Between the speaker and the battery of a small electronics pod lies one piece that holds both. Datum is the plane of two boss faces, at (-14, -22) and (14, 22) mm from the speaker's axis, each for a 2.2 mm screw. The speaker's rim, 36 mm across with a 30 mm cone, lies 4.1 mm below that plane and must be pressed onto its gasket; the cone needs the pod's air behind it. The speaker's magnet, 18 mm across, rises to 0.6 mm below the plane. Above the plane lies a 52 x 34 x 5.2 mm cell, its edges rounded to 1.5 mm, on a 1 mm adhesive pad. It must be free to swell upward, and its leads leave over the right-hand end, 9 mm above the middle. Posts 7.8 mm thick stand at (±29.5, ±21). 30,000 pieces a year.

One ABS moulding does both jobs: a bay above, a skirt below, and a 1.6 mm floor between them.

The bay leaves about 0.5 mm round the cell. Its rim is 5 mm high, so it reaches 4 mm up the cell's side and stops it sliding, but leaves the top open for swelling. A notch 6 mm wide lets the leads out. The outer corners have 3.9 mm radius, which clears the posts by 0.3 mm; square ones would hit them.

The skirt is 35.6 mm across and 4.1 mm long, and lands on the speaker's rim outside the cone. Four vents, 9 mm wide and 2.6 mm high, open it to the pod's air and pass the speaker's leads. Two lugs take the screws. The mould parts under the floor, so bay and skirt each draw straight out.

CAD program (build123d, mm):

```python
"""Cell tray. The cell's bay; its skirt clamps the speaker's rim."""

import math
from build123d import *

SEAM = 6
DRAFT = 1
SHUT_OFF = 5
PLAY = 0.2
POD_FRONT = 22
POD_WALL = 2.2
BOSS_D = 4.6
CLEAR_D = 2.4
LEAD_IN = 0.3
SPEAKER_D = 36
SPEAKER_RIM = 2.5
RIB = 1.2
SKIRT_VENT = (9, 2.6)
GASKET_FITTED = 2
FLOOR_Z = POD_WALL - POD_FRONT
SPEAKER_Z = FLOOR_Z + GASKET_FITTED
TRAY_Z, TRAY_T, TRAY_RIM = -11.2, 1.6, 5
TRAY_SCREWS = [(-14, -22), (14, 22)]
CELL = (52, 34, 5.2)
CELL_PLAY = 0.5
CELL_LEAD_AT = (20, -9)
UP = (Align.CENTER, Align.CENTER, Align.MIN)


def slab(size, plane, amount, grow=0, taper=0):
    """A prism on a rounded rectangle (width, height, corner), grown all round."""
    with BuildPart() as prism:
        with BuildSketch(plane):
            RectangleRounded(size[0] + 2 * grow, size[1] + 2 * grow, size[2] + grow)
        extrude(amount=amount, taper=taper)
    return prism.part


def downward(z):
    return Plane((0, 0, z), x_dir=(1, 0, 0), z_dir=(0, 0, -1))


def peg(d, tip, root, draft=DRAFT):
    """A drafted round along z: d across at its tip, thicker toward its root."""
    r = d / 2 + abs(root - tip) * math.tan(math.radians(draft))
    return Solid.make_cone(d / 2, r, abs(root - tip), Plane((0, 0, tip), z_dir=(0, 0, root - tip)))


bay, reach = (CELL[0], CELL[1], 2), SPEAKER_Z + SPEAKER_RIM - TRAY_Z
with BuildPart() as tray:
    add(slab(bay, Plane.XY, TRAY_T + TRAY_RIM, CELL_PLAY + RIB + PLAY, DRAFT))
    with BuildSketch(), Locations(*((x, y - math.copysign(BOSS_D / 2, y)) for x, y in TRAY_SCREWS)):
        SlotCenterToCenter(BOSS_D, BOSS_D + RIB, rotation=90)
    extrude(amount=TRAY_T)
    add(slab(bay, downward(TRAY_T + TRAY_RIM), TRAY_RIM, CELL_PLAY, DRAFT), mode=Mode.SUBTRACT)
    fillet(tray.faces().sort_by_distance((0, 0, TRAY_T))[0].edges(), TRAY_T / 2)
    with Locations((CELL[0] / 2, -CELL_LEAD_AT[1])):  # the way out for the cell's leads
        add(slab((SEAM, SEAM, LEAD_IN), downward(TRAY_T + TRAY_RIM), TRAY_RIM / 2, taper=SHUT_OFF), mode=Mode.SUBTRACT)
    add(peg(SPEAKER_D - 2 * PLAY, reach, 0))
    add(peg(SPEAKER_D - 3 * RIB, 0, reach), mode=Mode.SUBTRACT)
    with Locations(*TRAY_SCREWS):
        Cylinder(CLEAR_D / 2, TRAY_T, align=UP, mode=Mode.SUBTRACT)
    for plane in (Plane.YZ, Plane.XZ):  # vents give the cone the whole pod's air behind it, and let its lead out
        with BuildSketch(plane), Locations((0, reach)):
            Trapezoid(*SKIRT_VENT, 90 - SHUT_OFF, align=(Align.CENTER, Align.MIN))
        extrude(amount=SPEAKER_D, both=True, mode=Mode.SUBTRACT)

result = tray.part
```
